Load from a robot's serving tray has to cross the hollow space under the top cover. Design the spacer that stands there, at the two rear corners.

Zero is the upper face of the steel roof, a plate 3 mm thick with a 6.6 mm hole. Directly below it ends an aluminium upright with an M6 thread 16 mm deep. The top cover's seat is at height 75. An M5 screw comes down through socket and cover and reaches 10 mm into your part. Keep within 16 mm across: toward the robot's middle a door motor's gearbox, 25 mm high, stands on the roof 9 mm from your part's axis, and cables pass nearby.

A lean on the tray's corner presses with up to 360 N, and the opposite corner may be lifted with 120 N. The space is dry and out of sight. Your part goes in from above, after the roof is on. We need 2,000 a year.

The spacer must screw into the upright, clamp the roof and offer a thread on top. One turned piece of aluminium 6061 does all three, dry and unseen, without a coating.

The body is 14 mm across and 75 mm long, and clears the gearbox by 2 mm. Its lower shoulder presses the roof on the upright. Between the chamfer and the roof's hole some 86 mm² bear, so 360 N gives 4 MPa.

Below the shoulder stands an M6 stud, 14 mm long: 3 mm for the roof and 11 mm in the upright. A relief of 4.6 by 2.5 mm at its root lets the shoulder seat fully. The 120 N lift pulls that neck with 7 MPa.

The top has an M5 thread 12 mm deep, 2 mm more than the screw needs. A round body gives a spanner no hold, so a 3 mm cross hole near the foot takes a tommy bar. The gearbox leaves the bar half a turn on the outer side; then it goes into the hole's other end.

The part in CadQuery (millimetres):

```python
"""Rear stud."""

import math
import cadquery as cq

HEAD_X = -38  # middle of the tray
TOP_Z = 933
TOP_SLOPE = 15.5
PLATE_T = 3
ROOF_Z = 862
POST_X = (HEAD_X + 90, HEAD_X - 90)
ROOF_TOP = ROOF_Z + PLATE_T
PAD_DROP = 18
STUD_D = 14


def tan(degrees):
    return math.tan(math.radians(degrees))


def top_z(x):
    return round(TOP_Z - (x - HEAD_X) * tan(TOP_SLOPE))


def stud_length(x):
    return top_z(x) - PAD_DROP - ROOF_TOP


STUD_THREAD = 14
STUD_TAP = 12
DRILL_ON = 4
STUD_RELIEF, TOMMY, BAR_EDGE = (4.6, 2.5), (3, 4), 0.8  # across and long; across and height; chamfer

x = POST_X[1]
length = stud_length(x)

relief, width = STUD_RELIEF
outline = [
    (0, -STUD_THREAD),
    (2.2, -STUD_THREAD),
    (3, 0.8 - STUD_THREAD),
    (3, -width),
    (relief / 2, -width),
    (relief / 2, 0),
    (STUD_D / 2 - BAR_EDGE, 0),
    (STUD_D / 2, BAR_EDGE),
    (STUD_D / 2, length - BAR_EDGE),
    (STUD_D / 2 - BAR_EDGE, length),
    (0, length),
]
piece = cq.Workplane("XZ").polyline(outline).close().revolve(360, (0, 0, 0), (0, 1, 0))

# blind thread, with its pilot hole running on
piece = piece.faces(">Z").workplane(origin=(0, 0, length)).hole(5, STUD_TAP)
piece = piece.faces(">Z").workplane(origin=(0, 0, length)).hole(4.2, STUD_TAP + DRILL_ON)

# for a tommy bar
tommy_hole = cq.Workplane("XZ", origin=(0, 0, TOMMY[1])).circle(TOMMY[0] / 2).extrude(STUD_D, both=True)

result = piece.cut(tommy_hole)
```
